Please design the pinion on a servo's motor shaft, the first gear of the reduction.

All heights are from the motor's front face. The shaft is 1.0 mm thick and ends at 2.45 mm; a bearing nose covers its first 0.8 mm. The mating wheel has 35 teeth of module 0.3, 20° pressure angle and a profile shift of -0.45. Its axis is 6.45 mm away and its teeth lie between 1.45 and 2.25 mm. The motor goes in with its pinion fitted, through a 4 mm hole, into a round chamber 3.7 mm across with its roof at 2.7 mm.

The motor stalls at 2.8 mN m and runs at up to 16,500 rpm. The mesh is greased. Volume: 100,000 a year.

Centres of 6.45 mm at module 0.3 add up to 43 teeth, so the pinion has 8. Stall puts only 2.8 mN m / 1.2 mm = 2.3 N on a tooth. Brass is strong enough for that, and turns and hobs quickly from bar.

So few teeth would be thin at the root, so I shift the profile by +0.45, which matches the wheel's -0.45 and keeps the centres. It leaves 0.47 mm between root and bore. The tips are trimmed to 3.18 mm across, which passes the 4 mm hole and clears the chamber by 0.26 mm all round.

The face is 1.5 mm. With its end flush with the shaft's, the pinion covers the wheel's whole width and stays 0.15 mm off the nose. The bore is 0.985 mm, a press fit of 0.015 mm. A round broach sizes it. A 0.1 mm countersink at one end leads it onto the shaft.

CAD program (build123d, mm):

```python
"""Motor pinion.

z = 0 is the end flush with the shaft's, 2.45 from the motor's front face; +z points back to the motor, so the countersunk end goes on first.
"""

import math
from collections import namedtuple
from build123d import *

Gear = namedtuple("Gear", "module teeth shift face addendum seat_d seat_l", defaults=(1, 0, 0))
MOTOR_PINION = Gear(0.3, 8, 0.45, 1.5, 0.85)
PRESSURE_ANGLE = 20
BACKLASH = 0.02
MOUTH = 0.2


def tip_d(gear):
    return gear.module * (gear.teeth + 2 * gear.addendum + 2 * gear.shift)


MOTOR_SHAFT_D = 1
MOTOR_PRESS = 0.015


def teeth_outline(gear):
    """Involute teeth with round roots, the first one on +x."""
    alpha = math.radians(PRESSURE_ANGLE)
    pitch_r = gear.module * gear.teeth / 2
    base_r, tip_r = pitch_r * math.cos(alpha), tip_d(gear) / 2
    root_r = pitch_r - (1.25 - gear.shift) * gear.module
    thickness = gear.module * (math.pi / 2 + 2 * gear.shift * math.tan(alpha)) - BACKLASH

    def flank(r, side, turn):
        roll = math.acos(min(base_r / r, 1))
        half = thickness / (2 * pitch_r) + math.tan(alpha) - alpha - math.tan(roll) + roll
        return r * math.cos(turn + side * half), r * math.sin(turn + side * half)

    start_r = root_r + 0.35 * gear.module
    radii = [start_r + (tip_r - start_r) * f for f in (0, 0.15, 0.35, 0.65, 1)]
    step, edges = 2 * math.pi / gear.teeth, []
    for turn in (k * step for k in range(gear.teeth)):
        edges += [Edge.make_spline([Vector(flank(r, side, turn)) for r in radii]) for side in (-1, 1)]
        edges.append(Edge.make_three_point_arc(flank(tip_r, -1, turn), flank(tip_r, 0, turn), flank(tip_r, 1, turn)))
        edges.append(Edge.make_three_point_arc(flank(start_r, 1, turn), flank(root_r, 0, turn + step / 2), flank(start_r, -1, turn + step)))
    face = Face(Wire(edges))
    return face if face.normal_at().Z > 0 else -face


gear = MOTOR_PINION
bore = MOTOR_SHAFT_D - MOTOR_PRESS
lead = MOUTH / 2

with BuildPart() as part:
    extrude(teeth_outline(gear), amount=gear.face)
    with Locations((0, 0, gear.face)):
        CounterSinkHole(bore / 2, bore / 2 + lead, counter_sink_angle=90)

result = part.part
```
